Along a link conveyor's beam, screws and rail joints need a flat cover on which station brackets can also stand. The same cover is used at the front top and, turned over, at the rear bottom: 120 a year.

Measure x from the drive wheel's axis, z up from it, and y from the middle plane.

- It lies on the beam at y = 48 and ends flush with the neighbouring plates at y = 53.
- Plates and the beam's own outer face border it below at z = 105; a return plate begins at x = 2,400, and the head plate's half-round end stops at x = 0. The inner corners of both plates, at the strip's lower ends, have a radius of 3.5 mm.
- Fixtures sweep past at z = 169.5. The end rim beside it has a radius of 160.
- M4 threads: z = 116, every 160 mm from x = 180 to 2,260.
- M6 bracket threads, along the top only: z = 116, every 160 mm from x = 260 to 2,340.
- Pilot holes of 4 mm for thicker bracket dowels: z = 116, x = 365, 455, 545 and 635.
- The rails' M6 screws stand upright in the beam, their axes 7.5 mm behind its face. One is at x = 460.
- Bracket screws carry their load into the beam.
- It must be easy to lift off by hand in a dry hall.

Everything here is a flat outline with holes, and the gap between beam face and plate face is 5 mm. So the strip is laser cut from 5 mm 6061-T6, countersunk in a jig and anodised.

It runs from z = 105.3 to 164, which leaves 5.5 mm under the fixtures. Over the first 270 mm it steps down to 160, level with the end rim. A play of 0.3 mm at the ends and lower edge lets a laser-cut edge drop in beside milled plates.

The fourteen M4 holes are countersunk, so the heads do not get in the way of brackets. The fourteen M6 holes between them are plain 6.6 mm clearance, and a bracket's screw clamps through the strip into the beam. Four 4 mm holes are pilots for the bracket dowels, and are opened and reamed to the dowels' size when a bracket is set. At x = 455 the drill must stop 4 mm into the beam: the thread of the rail screw at x = 460 begins 4.5 mm behind the face, and a 5 mm dowel hole would cut 0.5 mm into it.

A half-round notch of 2.5 mm radius in the lower edge at x = 127 takes a screwdriver tip to pry the strip off.

The part in CadQuery (millimetres):

```python
"""Side strip A. It lies flat: x is the brief's x, y is the brief's z, and the inner face on z = 0 is at the brief's y = 48; hand 1 is the front upper and rear lower strip, -1 the other two."""

import cadquery as cq

PITCH = 80
FACE_Y = 53
STRIP_Y = 48
HEAD_R = 160  # the rims of both ends, which lie under the link faces so that fixtures may overhang
TOP_Z = 164
WAIST_Z = 105
STRIP_SEAM = 0.3
CORNER = 3.5  # where a plate meets a strip
STATION_THREAD = 6
STRIP_STEP_X, STRIP_END = 270, 2400
STRIP_ROW_Z = 116
STRIP_ROW = range(180, STRIP_END, PITCH)
STRIP_SCREW_XS, STATION_XS = STRIP_ROW[::2], STRIP_ROW[1::2]
STRIP_SCREW = 4
STRIP_SINK_D = 9
STRIP_PILOT_XS, STRIP_PILOT_D = range(365, 640, 90), 4  # pilot holes for the dowels of station brackets
PRY_X, PRY_R = 127, 2.5  # notch by which a strip is lifted off
CLEARANCE = {4: 4.5, 5: 5.5, 6: 6.6, 8: 9}
hand = 1

start, end, low = STRIP_SEAM, STRIP_END - STRIP_SEAM, WAIST_Z + STRIP_SEAM
strip = (
    cq.Workplane("XY")
    .polyline([(start, low), (end, low), (end, TOP_Z), (STRIP_STEP_X, TOP_Z), (STRIP_STEP_X, HEAD_R), (start, HEAD_R)])
    .close()
    .extrude(FACE_Y - STRIP_Y)
    .edges("|Z")
    .edges("<Y")
    .fillet(CORNER)
    .faces(">Z")
    .workplane(origin=(0, STRIP_ROW_Z, 0))
    .pushPoints([(x, 0) for x in STRIP_SCREW_XS])
    .cskHole(CLEARANCE[STRIP_SCREW], STRIP_SINK_D, 90)
    .pushPoints([(x, 0) for x in STATION_XS])
    .hole(CLEARANCE[STATION_THREAD])
)
if hand > 0:
    strip = (
        strip.faces(">Z")
        .workplane(origin=(0, 0, 0))
        .pushPoints([(x, STRIP_ROW_Z) for x in STRIP_PILOT_XS])
        .hole(STRIP_PILOT_D)
        .pushPoints([(PRY_X, low)])
        .hole(2 * PRY_R)
    )
else:
    strip = strip.mirror("XZ")

result = strip
```
